Two piston drives hang from a thin bulkhead inside a pump, each weighing about 2 kg with its motor far behind the fixing. Support them from the case floor so that they do not swing in transport or pass vibration to the case.

Seen from the rear, with the floor as zero height: both drives have a square aluminium block, 57 mm wide and 42 mm long along the drive. The left block's underside is 14.5 mm above the floor, the right one's 48.5 mm. Their centres are 59 mm apart sideways.

The support goes in before the drives, which are lowered on to it from above. The bulkhead's top edge is folded 14 mm to the rear, so each drive comes down 16 mm behind its place and is then slid forward. The floor is flat sheet steel with no holes to spare here. Dry, warm air. 2,000 a year.

Foam takes up tolerance and damps vibration, and it needs no fixing holes: double-sided tape on its underside, a cut edge of 146 × 25 mm, holds it to the floor. One piece under both blocks keeps their supports in the right relation.

The profile is a step, laser-cut from 25 mm sheet, so there is no tool to buy. The 25 mm lies along the drive, well within the 42 mm block. The seats stand 15.5 and 49.5 mm above the floor, 1 mm higher than the blocks, so each drive presses the foam and stays in contact. Even if a seat took all of its drive's weight, 20 N on 57 × 25 mm is only 0.014 MPa.

A 15 mm wide shoulder rises 13.5 mm beside each outer flank, and the step itself guides the lower block's inner side. The top is open and the profile is the same all along the drive, so the drives can be lowered in and slid forward.

The model, in CadQuery:

```python
"""Drive cradle, seen from the rear: x to the right, y up, z toward the rear. The floor's upper face is at y = 9."""

import cadquery as cq

T = 1
FLOOR = 8
CRADLE_T = 25
AXES = [(-22, 86), (-81, 52)]  # primary and secondary piston
BLOCK_W = 57

(x1, z1), (x2, z2) = [(x, z + 1) for x, z in AXES]  # the drives press it down by 1
half, floor = BLOCK_W / 2, FLOOR + T
cradle = (
    cq.Workplane("XY")
    .polyline([(x2 - half - 15, floor), (x1 + half + 15, floor), (x1 + half + 15, z1 - 15), (x1 + half, z1 - 15), (x1 + half, z1 - half),
               (x2 + half, z1 - half), (x2 + half, z2 - half), (x2 - half, z2 - half), (x2 - half, z2 - 15), (x2 - half - 15, z2 - 15)])
    .close()
    .extrude(CRADLE_T)
)

result = cradle
```
